This part joins a robot's hand to its turning wrist. Heights are from the palm's top face, which is round and 30 mm across, with two M3 threads 22 mm apart. A 10 mm hollow steel sleeve comes down the axis into the palm; it has a flat 4.5 mm from the axis, 6 mm long and centred 4 mm up, which faces square to the line through the two threads. At 19 mm lies the inner ring of the lower of two wrist bearings, 12.9 mm across. It must be held up, so that both bearings, with their housing between them, stay against the sleeve's shoulder at 71 mm. Round the axis, from 11.5 mm up, hangs a fixed half skirt, 19.2 mm inside and 22 mm outside, on the flat's side when the wrist is at its middle. Its two edges lie in a plane 1.1 mm from the axis, on the skirt's side, and must stop the wrist at 85° each way. The wrist servo gives up to 0.8 N m; hand and load weigh 0.5 kg. Needed: 60 a year.

Everything here is centred on the sleeve, so I turn the part from 6061-T6 bar and ream its bore to 10.03 mm in the same chucking. The holes follow in a jig.

The flange is 30 mm across, flush with the palm, and 8 mm thick. That gives room for a radial M4 set screw at 4 mm height, which bears on the sleeve's flat. Two 3.4 mm holes take the palm's screws. A slim boss, 12.5 mm across, rises to 19 mm and presses on the bearing's inner ring only, as it is smaller than the ring's 12.9 mm.

Opposite the set screw, a 4 mm hole at 10.3 mm radius holds a pressed spring pin. Standing 6 mm proud, it reaches 14 mm and overlaps the skirt by 2.5 mm. At 0.8 N m the pin takes 0.8/0.0103 = 78 N. The flange itself stays 3.5 mm below the skirt.

CAD program (CadQuery, mm):

```python
"""Wrist flange."""

import cadquery as cq

FOREARM = 275
STOP_PIN = (4, 12)
SLEEVE_SHOULDER = 12.5
HOUSING_SPAN = (-256, -204)
WRIST_FLANGE, WRIST_BORE, PALM_SCREW = (30, 8), 10.03, 11
WRIST_PIN_R = 10.3
CLEAR = {2: 2.4, 2.5: 2.9, 3: 3.4, 4: 4.5, 5: 5.5, 6: 6.6, 8: 9}
FAR = 500


def make_wrist_flange():
    (d, t), bore, top = WRIST_FLANGE, WRIST_BORE, HOUSING_SPAN[0] + FOREARM
    flange = (
        cq.Workplane("XY")
        .circle(d / 2)
        .extrude(t)
        .edges("%CIRCLE")
        .chamfer(0.5)
        .faces(">Z")
        .workplane()
        .circle(SLEEVE_SHOULDER / 2)
        .extrude(top - t)
        .faces(">Z")
        .workplane()
        .hole(bore)
        .faces(">Z")
        .edges(cq.selectors.RadiusNthSelector(0))
        .chamfer(0.3)
    )
    palm_screws = (
        cq.Workplane("XY")
        .pushPoints([(0, -PALM_SCREW), (0, PALM_SCREW)])
        .circle(CLEAR[3] / 2)
        .extrude(t)
    )
    cross_hole = cq.Workplane("YZ", origin=(0, 0, t / 2)).circle(4 / 2).extrude(FAR)
    stop_pin = cq.Workplane("XY").center(-WRIST_PIN_R, 0).circle(STOP_PIN[0] / 2).extrude(t)
    return flange.cut(palm_screws).cut(cross_hole).cut(stop_pin)


result = make_wrist_flange()
```
